Each finger of a robotic hand has a first bone made of two identical side members, 6 mm apart. This is one of them. It carries the knuckle, the middle joint and two servo connections.

Datum: the knuckle axis; x along the finger, y toward the gripping side.

- Knuckle and middle joint at (0, 0) and (44, 0): pressed-in bushes, 4.03 mm outside.
- Knuckle servo's rod at (−11, −7), second servo's tail at (−4, −8.5): pins of 2.97 mm.
- Spacer sleeves at (30, 0) and (36.5, 0), each held by an M2 screw.
- The second servo's case runs forward from its tail, starting 3.9 mm from that pin. Where it passes this member it reaches up to y = −5.2.
- Across the pins, the member may take 1.55 mm: the servo pins have 9.1 mm between head and nut.
- Load on the pair: 50 N at each servo pin, and 0.65 N m at the knuckle.
- 800 a year, for open, dry use.

Every interface is a hole square to one plane, so the part is a flat plate: 1.5 mm 6061-T6, laser-cut. The bush and pin holes are then reamed to 4 and 3 mm, because a cut edge is not round enough for a press fit or a pivot.

The bone is a strip 7 mm deep with round ends. At the knuckle the 4 mm hole leaves a section modulus of 10 mm³ a plate, and 0.65 N m over two plates gives 33 MPa. That is low for this alloy, so the strip needs no ribs.

Behind the knuckle, lobes of 3.3 mm radius surround the two servo pins and form the crank. Just ahead of the second pin the outline drops through a tight 1.5 mm hollow to the strip's edge at y = −3.5. A gentler slope there would run into the servo's case.

The plate is flat and plain on both faces, so one shape serves left and right.

CAD program (CadQuery, mm):

```python
"""Proximal plate."""

import math
import cadquery as cq

M2_CLEAR = 2.2
THIN_LEAD_IN = 0.2
PLATE_T, HUB_R, LOBE_R = 1.5, 3.5, 3.3
PIN_HOLE = 3
SEAT_D = 4
PROXIMAL_L, PAD_SCREW, LINK_ROOT = 44, 30, 36.5
LOWER_PIN, UPPER_PIN = (-11, -7), (-4, -8.5)  # the lower servo's rod, the upper servo's tail
THROAT = (0.5, -HUB_R - 1.5, -1.5)  # the hollow that clears the upper servo's keel


def polar(r, angle, origin=(0, 0)):
    return origin[0] + r * math.cos(math.radians(angle)), origin[1] + r * math.sin(math.radians(angle))


def heading(a, b):
    return math.degrees(math.atan2(b[1] - a[1], b[0] - a[0]))


def belt(*circles):
    """The outline of a belt laid anticlockwise round circles (x, y, r); a negative r is a hollow."""
    pairs = list(zip(circles, circles[1:] + circles[:1]))
    out = [heading(a, b) + math.degrees(math.asin((a[2] - b[2]) / math.dist(a[:2], b[:2]))) - 90 for a, b in pairs]
    path = cq.Workplane("XY").moveTo(*polar(circles[0][2], out[-1], circles[0]))
    for (a, b), before, after in zip(pairs, out[-1:] + out, out):
        turn = (after - before) % 360 if a[2] > 0 else -((before - after) % 360)
        path = path.threePointArc(polar(a[2], before + turn / 2, a), polar(a[2], after, a))
        path = path.lineTo(*polar(b[2], after, b))
    return path.close()


outline = belt((*LOWER_PIN, LOBE_R), (*UPPER_PIN, LOBE_R), THROAT, (PROXIMAL_L, 0, HUB_R), (0, 0, HUB_R))

# the holes that fit, with a lead-in at both mouths
plate = (
    outline.extrude(PLATE_T)
    .faces(">Z")
    .workplane(origin=(0, 0, 0))
    .pushPoints([(0, 0), (PROXIMAL_L, 0)])
    .hole(SEAT_D)
    .pushPoints([LOWER_PIN, UPPER_PIN])
    .hole(PIN_HOLE)
    .edges("%CIRCLE")
    .filter(lambda e: e.IsClosed())
    .chamfer(THIN_LEAD_IN)
)

result = (
    plate.faces(">Z")
    .workplane(origin=(0, 0, 0))
    .pushPoints([(PAD_SCREW, 0), (LINK_ROOT, 0)])
    .hole(M2_CLEAR)
)
```
